Each roller of a pallet conveyor takes its motion from the roller before it and hands it to the next. This part does both at the roller's driven end. It turns on a fixed 20 mm axle. With seven in each conveyor, 1,400 are needed a year.

From its outer end face:
- A 6204 bearing, 47 x 14 mm, sits flush with the face.
- Two 08B chains run with their middles at 7.6 and 29.6 mm. Chain plates are 11.8 mm high.
- Neighbouring rollers are 171.45 mm away, 13.5 chain pitches, and turn at the same speed. Loops must have an even number of links.
- The roller's tube, 60 mm outside and 55 mm inside for 25 mm, starts at 50 mm.
- A guard from 44 to 47 mm has a 64 mm opening.
- Peak torque is 64 N m. Pallets also push the roller sideways.

The bearing has to fit under the chain, and that sets the teeth. A loop has 27 links plus the tooth count, so only odd counts make it even. With 15 teeth the chain's plates would come down to a radius of 24.0 mm, over a bearing of 23.5 mm. Seventeen teeth lift them to 28.1 mm. The 54.9 mm hub then clears them, and almost 4 mm of wall stays round the bearing.

Both rows and the hub are one turned piece of C45, so no joint lies between the chains. The teeth are milled and induction hardened against wear, and the bearing seat is ground for a press fit. Behind the seat the bore narrows to 41 mm, a shoulder that takes sideways pushes.

A 60 mm collar passes the guard with 2 mm all round and stops the tube. It has a 1.5 mm bevel for the weld. C45 can crack beside a cold weld, so the collar is preheated to about 200 °C and left to cool slowly. The 20 mm spigot centres the tube before welding.

CAD program (FreeCAD, mm):

```python
"""Roller head."""

import math
import FreeCAD as App
import Part
from FreeCAD import Vector

TEETH, TOOTH_W, SPROCKET_D, TOOTH_BEVEL = 17, 7.2, 74, 1
ROOT_D, SEAT_R, SEAT_ANGLE, FLANK_R = 60.5, 4.37, 125, 25  # ISO 606 tooth gap, midway between its least and its greatest form
HALF_TOOTH = 180 / TEETH
ROLLER_D = 60
ROLLER_SEAT = 55
BEARING_D = 47
BEARING_W = 14
BEARING_RELIEF = 41
HEAD_D, HEAD_L, HEAD_COLLAR, HEAD_SPIGOT, RINGS = ROLLER_SEAT - 0.1, 70, 43, 20, (4, 26)
HEAD_SEAT = BEARING_D - 0.012


def turned(point, angle):
    """The point turned about the z axis."""
    return App.Rotation(Vector(0, 0, 1), angle).multVec(point)


def arc(start, end, centre, radius):
    """The short arc from start to end about centre."""
    way = (start + end) * 0.5 - centre
    way.normalize()
    return Part.Arc(start, centre + way * radius, end).toShape()


def gap_centres():
    """Of the tooth gap on +y: the centre of its seat, the centre of its flank on the +x side, and the way from the one to the other."""
    seat, way = Vector(0, ROOT_D / 2 + SEAT_R, 0), turned(Vector(0, -1, 0), SEAT_ANGLE / 2)
    return seat, seat + way * (SEAT_R + FLANK_R), way


def tooth_gaps():
    """A sprocket's outline, with a seat on +y: each flank runs on from its seat without a corner."""
    (seat, flank, way), tip = gap_centres(), SPROCKET_D / 2
    lean = math.degrees(math.acos((flank.Length ** 2 + tip ** 2 - FLANK_R ** 2) / (2 * flank.Length * tip)))
    low, high = seat + way * SEAT_R, turned(flank * (tip / flank.Length), lean)
    far_low, far_high, far_flank = (Vector(-p.x, p.y, 0) for p in (low, high, flank))
    gap = (high, low, Vector(0, ROOT_D / 2, 0), far_low, far_high, turned(high, 2 * HALF_TOOTH), flank, far_flank)
    edges = []
    for k in range(TEETH):
        top, start, root, end, rise, following, centre, far_centre = (turned(point, 2 * HALF_TOOTH * k) for point in gap)
        edges += [
            arc(top, start, centre, FLANK_R),
            Part.Arc(start, root, end).toShape(),
            arc(end, rise, far_centre, FLANK_R),
            arc(rise, following, Vector(0, 0, 0), tip),
        ]
    return Part.Face(Part.Wire(edges))


def tooth_ring(z):
    """The turned section of one row of teeth, up its first face and down its second."""
    tip = SPROCKET_D / 2
    return [(tip - TOOTH_BEVEL, z), (tip, z + TOOTH_BEVEL), (tip, z + TOOTH_W - TOOTH_BEVEL), (tip - TOOTH_BEVEL, z + TOOTH_W)]


def make_roller_head():
    hub, seat, relief = HEAD_D / 2, HEAD_SEAT / 2, BEARING_RELIEF / 2
    rows = [point for z in RINGS for point in [(hub, z), *tooth_ring(z), (hub, z + TOOTH_W)]]
    out, shoulder = ROLLER_D / 2, HEAD_L - HEAD_SPIGOT
    collar = [(hub, HEAD_COLLAR), (out, HEAD_COLLAR), (out, shoulder - 1.5), (out - 1.5, shoulder), (hub, shoulder)]  # the tube's stop, bevelled for the weld
    section = [(seat + 0.5, 0), (hub, 0), *rows, *collar, (hub, HEAD_L - 1), (hub - 1, HEAD_L), (relief, HEAD_L), (relief, BEARING_W),
               (seat, BEARING_W), (seat, 0.5)]
    profile = Part.Face(Part.makePolygon([Vector(r, 0, z) for r, z in section + section[:1]]))
    head = profile.revolve(Vector(0, 0, 0), Vector(0, 0, 1), 360)
    return head.common(tooth_gaps().extrude(Vector(0, 0, HEAD_L))).removeSplitter()


result = make_roller_head()
Part.show(result)
```
